- Two of these, one on each side of an actuator's eye, lift a brush deck of about 25 kg.
- The eye is 18 mm wide with a 10 mm outer radius, on an 8 mm cross pin. Datum: the pin, deck fully raised.
- The deck's top face lies 16 mm below the pin. It is 6 mm thick and has an opening of 23 mm along the travel and 42 mm across, centred under the pin. Below the opening turns a brush disc that moves up and down with the deck; its top lies 40 mm below the pin at the opening's rear edge and 44 mm at its front edge.
- Once lowered, the deck must rest on its brushes by its own weight. From there it must rise 20 mm over bumps and sink 10 mm as bristles wear, with the actuator standing still.
- Actuator: at most 900 N, straight up, shared by the pair. It lowers the pin by 50 mm; new brushes meet the floor after 40 mm.
- Splashed with water and detergent.
- 300 a year.

Lifting needs a firm pull and scrubbing needs none, so the pin gets a slot instead of a round hole. The slot is 8.5 mm wide with 30 mm between its end centres, which is the 20 mm of rise plus the 10 mm of wear. When the deck is raised, the pin hangs at the slot's upper end. When it is lowered on new brushes, the pin stands 10 mm below that end.

The slot is longer than the 16 mm between pin and deck. The lug therefore has a 22 mm wide tongue that passes down through the deck's opening and ends 39 mm below the pin. Its rounded corners help to keep it over 3 mm clear of the brush disc. Feet on both sides of the tongue stand on the deck's top, where they are welded.

It is laser-cut from 4 mm S235. At 450 N for each lug the pin presses on it with 450 / (8 × 4) = 14 MPa, and 6.75 mm of steel remains above the slot. Powder coating protects it with the deck. But 0.06 to 0.1 mm of coat on each side would narrow a slot of 8.2 mm to between 8.0 and 8.1 mm, too tight for an 8 mm pin that must slide freely. Cut to 8.5 mm, the slot is still 8.3 to 8.4 mm wide when coated; grease protects it where the pin rubs off the coat.

The model, in CadQuery:

```python
"""Deck lug."""

import cadquery as cq

LUG_T = 4
DECK_Z, DECK_T = 110, 6  # underside
DECK_TOP = DECK_Z + DECK_T
DECK_PIN_Z = 132
DECK_FLOAT = 30
SLOT_W = 8.5  # the 8 mm pin still slides freely when the slot is powder-coated

foot, low = DECK_TOP - DECK_PIN_Z, -DECK_FLOAT - 9
slot = (
    cq.Workplane("XY")
    .center(0, -DECK_FLOAT / 2)
    .slot2D(DECK_FLOAT + SLOT_W, SLOT_W, 90)
    .extrude(LUG_T)
)

result = (
    cq.Workplane("XY")
    .polyline([(-20, foot), (-11, foot), (-11, low), (11, low), (11, foot), (20, foot), (11, 11), (-11, 11)])
    .close()
    .extrude(LUG_T)
    .edges("|Z and (<Y or >Y)")
    .fillet(8)
    .cut(slot)
)
```
